Our robot's mast is a pair of upright steel tubes joined at the foot but free at the top. They carry guide rails, so their spacing must not change. Please join them at the top. One a year.

Datum is the mast's centre line and the tubes' rear faces. Each tube is 540 long and 40 wide with 6 mm walls, centred 90 to either side. A lift rod, 25 across, rises between them, its axis 30 in front of the rear faces, and must pass freely. Above the tubes, from 10 over their ends, a moving bar comes down.

The joint also carries the tilt sensor on its rear, at the middle: a 60 × 44 case, 120 g, with two M4 threads 30 apart, one above the other. Side forces at the top stay under 500 N.

A flat strip across the rear faces joins the tubes without entering the space of the rod. Its front face stays 17.5 clear of the rod, so even the heads of the sensor's screws fit between.

The strip is S235, laser-cut, 208 × 44 × 6 mm, and welded on. It overlaps each tube by 34 and stops 6 short of the outer edge, which leaves a ledge for the weld. Its thickness equals the tubes' wall, so both sides of the weld heat alike. It can finish level with the tubes' ends, below the moving bar.

Strength isn't the issue. As a straight pull, 500 N on 44 × 6 mm is 2 MPa. A side force also makes the tubes sway, which bends the strip in its own plane: even if the foot didn't hold them upright at all, each tube would bring 250 N × 540 mm = 135 N m. On a section modulus of 6 × 44² / 6 = 1936 mm³ that is 70 MPa, and S235 yields at 235. The 44 height matches the sensor's case. Two 4.5 holes, 30 apart, take its screws from the front. They have to go in before the lift rod does, as a screw 14 long with its head needs 18.

The part in CadQuery (millimetres):

```python
"""Mast tie. x runs across the mast, y up and z to the rear; the origin is on the centre line, level with the tubes' rear faces and 22 below their ends."""

import cadquery as cq

CLEAR = {3: 3.4, 4: 4.5, 5: 5.5, 6: 6.6, 8: 9, 10: 11, 12: 13.5}  # clearance holes, ISO 273

UNIT_BOLTS = [(0, -15), (0, 15)]

t = 6
r = 2

result = (
    cq.Workplane("XY")
    .box(208, 44, t, centered=(True, True, False))
    .edges("|Z")
    .fillet(r)
    .cut(cq.Workplane("XY").pushPoints(UNIT_BOLTS).circle(CLEAR[4] / 2).extrude(t))
)
```
